A lid for the encoder cover at the rear end of a servo motor. It comes off for service, often after years of heat and coolant. Datum: the end face of the cover tube on the axis, z outward.

- The tube has a bore of 88 mm and an outside of 94 mm, with four screw ribs at 45 degrees that reach 52.7 mm from the axis, and a flat 30 mm wide at 51 mm.
- Four M4 pan-head screws on a 97 mm circle pass through into the motor.
- Wires inside lie within 77 mm across and end 2 mm short of the joint.
- An O-ring of 1.5 mm cord must seal in the tube's bore.
- It must come loose with a common hand tool and leave the seal unharmed.
- At most 5 mm may stand out of the tube, without the screw heads.

IP65, up to 105 C, 6,000 a year.

The O-ring's grip will hold this lid after the screws are out, so it needs a place to lever. Two notches under the rim, 10 mm wide and 1.2 mm high, take a screwdriver. They start 45 mm from the axis, outside the 88 mm bore, so the blade cannot reach the seal.

The lid is die-cast in A380, 3 mm thick, with the tube's own outline, 3 degrees of draft and a 1 mm rounded edge. Casting gives the ribs' lobes and the notches at no extra work, and only the spigot and the joint face are turned.

The spigot is 87.96 mm across and 6 mm long, with a groove 2.1 mm wide for the cord. It is hollow to 80 mm, which passes round the wires and keeps the wall at 4 mm, near that of the plate. The four screw holes are 4.5 mm and lie outside the seal.

CAD program (build123d, mm):

```python
"""Cover lid."""

from math import cos, radians, sin
from build123d import *

CORE_DRAFT = 3
LEAD_IN = 0.5
SPIGOT_PLAY = 0.04
CLEARANCE = {2.5: 2.9, 3: 3.4, 4: 4.5, 5: 5.5, 6: 6.6}
RING_GROOVE_FROM = 2
COVER_D = 94
COVER_BORE = 88
LID_T = 3
COVER_PCD = 97
COVER_RIB_R = 4.2
COVER_SPIGOT_L, COVER_SPIGOT_BORE = 6, 80
PRY_W, PRY_H, PRY_R, PRY_ANGLE = 10, 1.2, 45, 68  # two notches under the lid's rim, outside the seal
COVER_GROOVE_W, COVER_GROOVE_DEPTH = 2.1, 1.2  # for a 1.5 mm cord
SOCKET_FLAT_R = 51
SOCKET_FLAT_W = 30


def polar(radius, angle):
    return radius * cos(radians(angle)), radius * sin(radians(angle))


def bolt_circle(pcd, count, start=0):
    return [polar(pcd / 2, start + k * 360 / count) for k in range(count)]


COVER_HOLES = bolt_circle(COVER_PCD, 4, 45)


def outline(points, plane=Plane.XY):
    """A closed sketch through (x, y) or (x, y, corner radius)."""
    area = sum(a[0] * b[1] - a[1] * b[0] for a, b in zip(points, points[1:] + points[:1]))
    with BuildSketch(plane) as sketch:
        Polygon(*[p[:2] for p in (points if area > 0 else points[::-1])], align=None)
        for radius in sorted({p[2] for p in points if len(p) > 2}):
            spots = [Vector(p[:2]) for p in points if p[2:] == (radius,)]
            fillet([v for v in sketch.vertices() if any((Vector(v) - s).length < 0.001 for s in spots)], radius)
    return sketch.sketch


def half_section(points):
    """The section of a round piece, through (radius, z)."""
    return outline(points, Plane.XZ)


def side_faces(builder):
    return [f for f in builder.faces() if abs(f.normal_at().Z) < 0.1]


def spigot(bore, root, way, length, groove_w, groove_depth):
    """A spigot's outside from its root to its tip, with O-ring groove and lead-in."""
    r, floor = (bore - SPIGOT_PLAY) / 2, bore / 2 - groove_depth
    near, far = RING_GROOVE_FROM, RING_GROOVE_FROM + groove_w
    steps = [(r, 0), (r, near), (floor, near), (floor, far), (r, far), (r, length - LEAD_IN), (r - LEAD_IN, length)]
    return [(radius, root + way * z) for radius, z in steps]


LID_SPIGOT = spigot(COVER_BORE, 0, -1, COVER_SPIGOT_L, COVER_GROOVE_W, COVER_GROOVE_DEPTH)


def cover_outline():
    with BuildSketch() as sketch:
        Circle(COVER_D / 2)
        with PolarLocations(COVER_PCD / 2 - COVER_RIB_R, 4, 45):
            SlotCenterToCenter(2 * COVER_RIB_R, 2 * COVER_RIB_R)
        RectangleRounded(SOCKET_FLAT_R, SOCKET_FLAT_W, 1.5, align=(Align.MIN, Align.CENTER))
        fillet([v for v in sketch.vertices() if abs(Vector(v).length - COVER_D / 2) < 0.01 and abs(v.Y) > 1], 1.5)
    return sketch.sketch


def pry_notches(face=0):
    """The room for a screwdriver's blade under the lid's rim."""
    with BuildPart() as notches:
        with BuildSketch(Plane.XY.offset(face)):
            with PolarLocations(PRY_R, 2, PRY_ANGLE):
                RectangleRounded(PRY_W, PRY_W, 1, align=(Align.MIN, Align.CENTER))
        extrude(amount=PRY_H - face, taper=CORE_DRAFT)
    return notches.part


def cover_lid_body(outside, face=0):
    """The cast features of the lid, with a turned or an as-cast spigot and the joint face at z = face."""
    with BuildPart() as body:
        extrude(cover_outline().moved(Pos(0, 0, face)), LID_T - face)
        draft(side_faces(body), Plane.XY, CORE_DRAFT)
        fillet(body.edges().group_by(Axis.Z)[-1], 1)
        add(pry_notches(face), mode=Mode.SUBTRACT)
        revolve(half_section([*outside, (0, -COVER_SPIGOT_L), (0, 1), (outside[0][0], 1)]), Axis.Z)
        revolve(half_section([(0, -COVER_SPIGOT_L), (COVER_SPIGOT_BORE / 2, -COVER_SPIGOT_L), (COVER_SPIGOT_BORE / 2 - 0.4, 0, 1), (0, 0)]),
                Axis.Z, mode=Mode.SUBTRACT)
    return body.part


with BuildPart() as lid:
    add(cover_lid_body(LID_SPIGOT))
    with Locations(COVER_HOLES):
        Hole(CLEARANCE[4] / 2)

result = lid.part
```
